A survey drone has an inverted V tail. Your part is the outer face of its right sloping panel, ahead of the moving rudder surface. Measure x aft from the hinge line and y up along it from the panel's foot.

The panel is 504 mm long. Its section is symmetric and 12.5% thick, with a chord of 186 mm at the foot and 120 mm at the top; the leading edge lies at x = -132 and -71. Spigots of the foot and the top corner reach 10 mm into the panel. Between them are two ribs, foam, a 10 mm carbon spar and, at x = -11.5, an upright web. The inner skin meets yours on the chord plane and holds all the servo's openings.

The moving surface has a round nose, 7.4 mm in radius at the foot and 6.2 mm at the top. Air load is about 40 N over the panel. It stands in sun and rain. 60 a year.

The spar takes the bending, so this skin only has to hold its shape and shed water. I make it of ASA, 0.8 mm thick, vacuum-formed: the half section is less than 13 mm deep, tapers towards both edges and comes straight off the tool.

No opening is needed, because the servo is reached from the other face. That leaves the weather side in one piece.

The rear edge is trimmed at x = -4.5. It passes the web, so there is a surface to glue to, and still laps over the moving nose by 2.9 mm at the foot and 1.7 mm at the top. Ending it at the web would leave an open groove ahead of the hinge.

Both ends and the rim are cut 0.09 mm short, which is this skin's share of the glue line to foot, corner and inner skin.

The model, in build123d:

```python
"""Right tail outer skin. It is mirrored from the left one, so y counts downward here: the foot is at y = 0, the top at y = -504."""

import math
from functools import cache
from itertools import pairwise
from build123d import *

SEAM = 0.09
WING_FOIL = (0.117, 0.034, 1.0)  # thickness, camber, half the blunt trailing edge
ROOT_CHORD, TIP_CHORD, TIP_SWEEP = 345, 195, 86
KINK_Y = 750
TIP_Y = 2005
WING_SKIN = (0.75, 1.0)  # upper, lower; the foam core keeps them from buckling as they bend with the tubes
SLACK = 0.13
PAD = 0.03
NOSE_PAD = (0.006, 0.046)
AILERON_Y = (1401, 1867)
AILERON_X = 230
AILERON_SERVO = 220
LINK_L = 62
COVER = (0, 16, 74, 58)
TAIL_FOIL, TAIL_SKIN = (0.125, 0, 0.8), (0.8, 0.8)
TAIL_BAY = 504
TAIL_EDGES = ((-132, 186), (-71, 120))  # leading edge and chord at the bay's two ends
TOP_EDGE = 1173
TOP_CHORD = 115
TAIL_COVE, TAIL_SERVO = 4.5, 141


def block(x0, x1, y0, y1, z0, z1):
    return Solid.make_box(x1 - x0, y1 - y0, z1 - z0, Plane((x0, y0, z0)))


def curve(points):
    return Edge.make_spline([Vector(p) for p in points], parameters=list(range(len(points))))


def lines(*points):
    return [Edge.make_line(a, b) for a, b in pairwise(points)]


def foil_z(share, chord, side, foil):
    """Height of a four-digit aerofoil's upper (1) or lower (-1) face over its chord line."""
    thick, camber, tail, crest = *foil, 0.42
    mean = camber * (1 - ((share - crest) / (crest if share < crest else 1 - crest)) ** 2)
    half = 5 * thick * (0.2969 * share ** 0.5 - 0.126 * share - 0.3516 * share ** 2 + 0.2843 * share ** 3 - 0.1036 * share ** 4)
    return chord * (mean + side * half) + side * tail * share


def foil_points(edge, chord, side, foil, inset=0.0, upto=1.0, pads=()):
    """(x, z) of one face from the leading edge to the share upto of the chord."""
    spot = lambda t: complex(edge + chord * t * t, foil_z(t * t, chord, side, foil))
    depth = lambda t: inset + (0 if not pads else -PAD if any(a < t * t < b for a, b in pads) else SLACK)
    points = [(edge + depth(0), 0)]
    for k in range(1, 21):
        t = upto ** 0.5 * k / 20
        step = spot(t) - spot(t - 1e-5)
        p = spot(t) - step / abs(step) * 1j * side * depth(t)
        points.append((edge + chord - inset if t == 1 else p.real, p.imag))
    return points


def foil_wire(edge, chord, foil, y=0.0, inset=0.0, upto=1.0, side=0, skirt=0.0, put=None, pads=(NOSE_PAD,)):
    """A closed aerofoil at y; with side, only that half, which a skirt carries on past the chord plane. inset: one size, or (upper, lower)."""
    inset = dict(zip((1, -1), inset if isinstance(inset, tuple) else (inset, inset)))
    put = put or (lambda x, z: (x, y, z))
    if not side:
        upper, lower = ([put(*p) for p in foil_points(edge, chord, s, foil, inset[s], upto, pads * (inset[s] > inset[1]))] for s in (1, -1))
        upper[0] = lower[0]
        return Wire([curve(upper), *lines(upper[-1], lower[-1]), curve(lower[::-1])])
    return closed_half(foil_points(edge, chord, side, foil, inset[side]), side, skirt, put)


def closed_half(points, side, skirt, put, nose=None):
    (front, _), (back, _) = points[0], points[-1]
    rim = [(back + skirt * 0.06, -side * skirt), (front - skirt * 0.06, -side * skirt)] if skirt else [(back, 0)]
    return Wire([*(nose or [curve([put(*p) for p in points])]), *lines(*(put(*p) for p in (points[-1], *rim, points[0])))])


def wing_plan(y):
    """Leading edge and chord at y."""
    share = max(abs(y) - KINK_Y, 0) / (TIP_Y - KINK_Y)
    return TIP_SWEEP * share, ROOT_CHORD + (TIP_CHORD - ROOT_CHORD) * share


def tail_plan(y):
    return tuple(a + (b - a) * y / TAIL_BAY for a, b in zip(*TAIL_EDGES))


def top_plan(y):
    return TOP_EDGE, TOP_CHORD


FOILS = {wing_plan: (WING_FOIL, WING_SKIN), tail_plan: (TAIL_FOIL, TAIL_SKIN), top_plan: (TAIL_FOIL, TAIL_SKIN)}


def face_z(plan, x, y, side):
    edge, chord = plan(y)
    return foil_z((x - edge) / chord, chord, side, FOILS[plan][0])


def panel(plan, stations, **how):
    """A straight-tapered aerofoil body through the stations."""
    return Solid.make_loft([foil_wire(*plan(y), FOILS[plan][0], y, **how) for y in stations], ruled=True)


@cache
def mirrored(part):
    """The piece for the other side."""
    with BuildPart() as other:
        add(part.mirror(Plane.XZ))
    return other.part


SKIRT = 6  # how far a shell's room runs on past its rim
AILERON_L = AILERON_Y[1] - AILERON_Y[0]
HINGE_Z = [sum(face_z(wing_plan, AILERON_X, y, side) for side in (1, -1)) / 2 for y in AILERON_Y]
AILERON = Pos(AILERON_X, AILERON_Y[0], HINGE_Z[0]) * Rot(math.degrees(math.atan2(HINGE_Z[1] - HINGE_Z[0], AILERON_L)), 0, 0)  # in the wing's frame
SERVO_AT = {wing_plan: AILERON * Pos(-LINK_L, AILERON_SERVO, 0), tail_plan: Pos(-LINK_L, TAIL_SERVO, 0)}


def skin_body(plan, stations, side, inset=0.0, skirt=SKIRT):
    """A half skin's outside, or with inset its room, carried on past ends and rim."""
    return panel(plan, (stations[0] - 2, *stations[1:-1], stations[-1] + 2), inset=inset, side=side, skirt=skirt)


def formed(body, room, keep, *cuts):
    """A vacuum-formed shell, trimmed to the block keep, less what the router takes out; each of cuts is a set-up's cutters by name."""
    with BuildPart() as shell:
        add(body)
        add(keep, mode=Mode.INTERSECT)
        add(room, mode=Mode.SUBTRACT)
        for cutters in cuts:
            add(list(cutters.values()), mode=Mode.SUBTRACT)
    return shell.part


def half_block(y0, y1, side, x1=1500):
    return block(-200, x1, y0 + SEAM, y1 - SEAM, *sorted((side * SEAM, side * 50)))


def skin(plan, stations, side, *cuts, **end):
    return formed(panel(plan, stations, side=side), skin_body(plan, stations, side, FOILS[plan][1]), half_block(stations[0], stations[-1], side, **end), *cuts)


SERVO_WINDOW = {plan: (place.position.X + COVER[0], place.position.Y + COVER[1], *COVER[2:], 5) for plan, place in SERVO_AT.items()}


def window(x, y, long, wide, corner, z=0.0, deep=60):
    """What a router takes out."""
    with BuildPart() as cut:
        with BuildSketch(Plane.XY.offset(z)):
            with Locations((x, y)):
                RectangleRounded(long, wide, corner)
        extrude(amount=deep, both=True)
    return cut.part


TAIL_STATIONS = (0, TAIL_BAY)


def tail_cuts():
    return {"servo window": window(*SERVO_WINDOW[tail_plan])}


@cache
def make_tail_skin(side):
    """The left panel's outer (1) or inner (-1) skin, ahead of the ruddervator."""
    return skin(tail_plan, TAIL_STATIONS, side, *[tail_cuts()] * (side < 0), x1=-TAIL_COVE)


result = mirrored(make_tail_skin(1))
```
